One swinging arm in each sweeper, 100 a year, carries the driven end of the sweeping roller together with its motor. Measured from the pivot, a 25 mm shaft gripped by a clamp welded to the arm's outer face, the roller's bearing housing lies 245 mm rearward and 60 mm down, with a 60 mm spigot and four M6 screws on a 78 mm circle; the motor lies 10 mm forward and 125 mm up, with a 40 mm boss and four M6 screws on an 84 mm circle, and needs 8 mm of travel to tension the belt. The belt pulls with up to 600 N, 34 mm outside the motor's mounting face, and its guard needs two M6 threads on the line from roller to motor, 95 and 235 mm from the roller.

Putting roller and motor on one plate keeps their distance fixed while the arm swings, so the belt stays tight.

The plate is 8 mm S235, laser-cut. The belt runs 30 mm from the plate's middle and bends it sideways with 600 N × 30 mm = 18 N m. With about 60 mm of metal beside the motor's opening, that is 28 MPa. The thickness also gives the M6 threads for housing and guard 8 mm of depth, so no nuts are needed behind them.

The motor's boss and four screws sit in slots that point along the belt and give 4 mm each way. The housing's hole is 60.3 mm, an easy fit that centres the spigot within 0.15 mm; the four screws then hold the housing. The shaft's hole is 25.4 mm, because the clamp does the gripping. The edges are broken after cutting.

The part in CadQuery (millimetres):

```python
"""Drive arm."""

import math
import cadquery as cq


def sin(degrees):
    return math.sin(math.radians(degrees))


def cos(degrees):
    return math.cos(math.radians(degrees))


CLEAR = {3: 3.4, 4: 4.5, 5: 5.5, 6: 6.6, 8: 9, 10: 11, 12: 13.5}  # clearance holes


def circle(d, count, start=0):
    return [(d / 2 * cos(start + 360 * k / count), d / 2 * sin(start + 360 * k / count)) for k in range(count)]


ROLLER = (245, -60)


def moved(points, x=0, y=0):
    return [(a + x, b + y) for a, b in points]


SWING_R = math.hypot(*ROLLER)


def round_two(plane, big, small, apart, thickness):
    """The plate inside a belt that runs round two radii; the big one at the origin, the small one on +x."""
    a = math.degrees(math.acos((big - small) / apart))
    return (
        cq.Workplane(plane)
        .moveTo(big * cos(a), big * sin(a))
        .threePointArc((-big, 0), (big * cos(a), -big * sin(a)))
        .lineTo(apart + small * cos(a), -small * sin(a))
        .threePointArc((apart + small, 0), (apart + small * cos(a), small * sin(a)))
        .close()
        .extrude(thickness)
    )


SWING_X = (349, 357)
ARM_END_R = 49
SWING_T = SWING_X[1] - SWING_X[0]
ROLLER_MOTOR, MOTOR_FACE, HOUSING_BOLTS = (-10, 125), circle(84, 4, 45), circle(78, 4, 45)
BELT_ANGLE = math.degrees(math.atan2(ROLLER_MOTOR[1] - ROLLER[1], ROLLER_MOTOR[0] - ROLLER[0]))
BELT_GUARD_BOLTS = [(ROLLER[0] + r * cos(BELT_ANGLE), ROLLER[1] + r * sin(BELT_ANGLE)) for r in (95, 235)]

y, z = ROLLER_MOTOR
plate = (
    cq.Workplane("XY")
    .polyline([(-28, 8), (215, -24), (y + 55, z - 7), (y + 55, z + 55), (y - 55, z + 55), (y - 55, z - 45)])
    .close()
    .extrude(SWING_T)
)
for corner_x, corner_y, radius in (
    (y + 55, z - 7, 20),
    (y + 55, z + 55, 45),
    (y - 55, z + 55, 45),
    (y - 55, z - 45, 30),
):
    plate = plate.edges(cq.selectors.NearestToPointSelector((corner_x, corner_y, SWING_T / 2))).fillet(radius)

roller_end = cq.Plane(origin=(*ROLLER, 0), xDir=(-ROLLER[0], -ROLLER[1], 0), normal=(0, 0, 1))
arm = plate.union(round_two(roller_end, ARM_END_R, 30, SWING_R, SWING_T))

cutouts = (
    cq.Workplane("XY")
    .pushPoints([(0, 0)]).circle(25.4 / 2)
    .pushPoints([ROLLER]).circle(60.3 / 2)
    .pushPoints(moved(HOUSING_BOLTS, *ROLLER)).circle(6 / 2)
    .pushPoints([ROLLER_MOTOR]).slot2D(48, 40.4, BELT_ANGLE)  # the motor slides, to tension the belt
    .pushPoints(moved(MOTOR_FACE, y, z)).slot2D(14, CLEAR[6], BELT_ANGLE)
    .pushPoints(BELT_GUARD_BOLTS).circle(6 / 2)
    .extrude(SWING_T)
)

result = arm.cut(cutouts)
```
